This hood sits above the spinning disc of a drone's sprayer. It carries the disc's motor and brings the liquid to the disc's hub.

Origin: the shaft's axis at the motor's seat, z up. The motor is 34 mm across with M3 threads at (0, ±14.2); its shaft is 7 mm thick. The disc is 77 mm across and its top is at z = -15. Liquid, up to 8 L/min, comes by a 10 mm pipe whose axis crosses x = 29.3 at z = -1 and leans 35° outward. A glass-filled nylon cover, 49 × 22 mm with round ends, from x = -11 to 38, will be welded on at z = -10; it has a 14 mm opening round the shaft, down to z = -14.

Two half shells enclose the motor in a 44 mm bore above the seat. They have 6 mm wide keys with screw holes at (0, ±20.6), and side screws 60° either side of x at z = 7.5. Pesticides, daily washing. Make 40,000 a year.

The liquid should land evenly round the hub, yet stay off the motor's shaft. So the hood has a sleeve round the shaft, 11 mm outside, reaching down to z = -14. With the cover's 14 mm opening it leaves a ring 1.5 mm wide, or 59 mm². At 8 L/min the liquid leaves it at 2.3 m/s.

A gallery with 1.6 mm walls leads from the pipe to that ring, and ends in a flat edge at z = -10 for the weld. The same glass-filled nylon as the cover is the safe choice for welding, so I take PA6-GF30.

The roof is 3 mm thick and 78 mm across, just wider than the disc, with a 2 mm rim that stops 5 mm above it. A collar 12 mm high centres the shells; its slot takes their keys, and two bosses inside back up the side screws.

The mould opens along the shaft. The leaning pipe hole and the side screws' pilots can't follow that, so they are drilled.

The part in FreeCAD (millimetres):

```python
"""Atomizer hood. Under it a gallery leads from the feed pipe to a sleeve round the shaft.
The program's origin is on the shaft's axis, 293 above the motor's seat."""

import math
import FreeCAD as App
import Part
from FreeCAD import Vector

CUP_D = 48
HOOD_Z = -293
HOOD_D = 78
HOOD_SCREW_Y = 20.6
CUP_BOSS = (17.2, 20.5, -3.2, 3.2)  # inside the hood's collar, behind each cup screw
CUP_SCREW = (60, 7.5)
HOSE_BORE = 10
HOSE_END = (37, -283)
FEED_SEAT = 6.5  # how deep the feed pipe is bonded in the hood
GALLERY_FLOOR = -10
GALLERY_WALL = 1.6
SHAFT_SLEEVE_D = 11
NOZZLE_END = -14
X = Vector(1, 0, 0)
Z = Vector(0, 0, 1)
ORIGIN = Vector(0, 0, 0)


def sin(degrees):
    return math.sin(math.radians(degrees))


def cos(degrees):
    return math.cos(math.radians(degrees))


def tan(degrees):
    return math.tan(math.radians(degrees))


def outline(corners):
    """A closed wire through corners (x, y) or (x, y, radius)."""
    runs = []
    for before, corner, after in zip(corners[-1:] + corners[:-1], corners, corners[1:] + corners[:1]):
        here = Vector(corner[0], corner[1], 0)
        if len(corner) < 3 or not corner[2]:
            runs.append([here])
            continue
        back = (Vector(before[0], before[1], 0) - here).normalize()
        on = (Vector(after[0], after[1], 0) - here).normalize()
        half = back.getAngle(on) / 2
        reach = corner[2] / math.tan(half)
        middle = (back + on).normalize() * (corner[2] / math.sin(half) - corner[2])
        runs.append([here + back * reach, here + middle, here + on * reach])
    edges = []
    for run, following in zip(runs, runs[1:] + runs[:1]):
        if len(run) == 3:
            edges.append(Part.Arc(*run).toShape())
        if (following[0] - run[-1]).Length > 1e-6:
            edges.append(Part.LineSegment(run[-1], following[0]).toShape())
    return Part.Wire(edges)


def inset(sides, by):
    """The same box with every side moved inward."""
    x0, x1, y0, y1, *r = sides
    return (x0 + by, x1 - by, y0 + by, y1 - by, *[radius - by for radius in r])


def box(z, x0, x1, y0, y1, r=0):
    wire = outline([(x0, y0, r), (x1, y0, r), (x1, y1, r), (x0, y1, r)])
    return wire.translated(Vector(0, 0, z))


def prism(z, sides, height, draft):
    """An extrusion that narrows by its draft."""
    end = inset(sides, height * tan(draft))
    return Part.makeLoft([box(z, *sides), box(z + height, *end)], True, True)


def turned(profile):
    """A body of revolution from its (radius, height) corners."""
    face = Part.Face(outline(profile)).rotated(ORIGIN, X, 90)
    return face.revolve(ORIGIN, Z, 360)


def hole(at, along, d, depth):
    """A drilled hole, begun 1 mm outside."""
    return Part.makeCylinder(d / 2, depth + 1, at - along, along)


def cup_screw(side, r=CUP_D / 2):
    """A place on the screw that ties a shell's cup to the hood's collar, and the way in."""
    out = Vector(cos(side * CUP_SCREW[0]), sin(side * CUP_SCREW[0]), 0)
    return out * r + Z * (HOOD_Z + CUP_SCREW[1]), out * -1


ELBOW_WAY = Vector(sin(35), 0, cos(35))


def feed_spigot():
    """The point of the feed pipe's axis 1 mm below the motor's seat."""
    length = (HOSE_END[1] - HOOD_Z + 1) / ELBOW_WAY.z
    return Vector(HOSE_END[0], 0, HOSE_END[1]) - ELBOW_WAY * length


def hood_holes():
    foot = feed_spigot()
    return [hole(foot + ELBOW_WAY * 5, ELBOW_WAY * -1, HOSE_BORE + 0.1, FEED_SEAT + 10),
            *[hole(*cup_screw(side, CUP_D / 2 - 2), 2.3, 5) for side in (1, -1)]]


ATOMIZER_SCREWS = [(0, 14.2), (0, -14.2)]
GALLERY = (-11, 38, -11, 11, 10.5)

r, z, sleeve = HOOD_D / 2, HOOD_Z, SHAFT_SLEEVE_D / 2

gallery = prism(z + GALLERY_FLOOR, GALLERY, -2 - GALLERY_FLOOR, -0.6)
gallery = gallery.cut(prism(z + GALLERY_FLOOR, inset(GALLERY, GALLERY_WALL), -2 - GALLERY_FLOOR, 0.6))

plate = turned([(4.1, z + NOZZLE_END), (sleeve, z + NOZZLE_END), (sleeve + 0.15, z - 3), (r - 2.2, z - 3),
                (r - 2, z + GALLERY_FLOOR), (r, z + GALLERY_FLOOR), (r - 0.3, z, 1.5), (3.9, z)])
# the collar's seam lies in the slot
collar = turned([(21.95, z), (21.75, z + 12, 0.5), (19.3, z + 12), (19.1, z)]).rotated(ORIGIN, Z, 90)

feed_boss = Part.makeCone(17 / 2 - 3 * tan(3), 17 / 2, 3, Vector(28.5, 0, z - 5))  # the feed pipe's boss
cup_bosses = [prism(z - 1, CUP_BOSS, 12.8, 0.6).rotated(ORIGIN, Z, side * CUP_SCREW[0]) for side in (1, -1)]

hood = plate.multiFuse([gallery, collar, feed_boss, *cup_bosses]).removeSplitter()

slot = prism(z, (-3.3, 3.3, -25, 25), 13, -1)
screws = [Part.makeCylinder(3.3 / 2, 3, Vector(x, y, z - 3))
          for x, y in ATOMIZER_SCREWS + [(0, HOOD_SCREW_Y), (0, -HOOD_SCREW_Y)]]
hood = hood.cut([slot, *screws]).removeSplitter()
hood = hood.cut(hood_holes()).removeSplitter()

result = hood
Part.show(result)
```
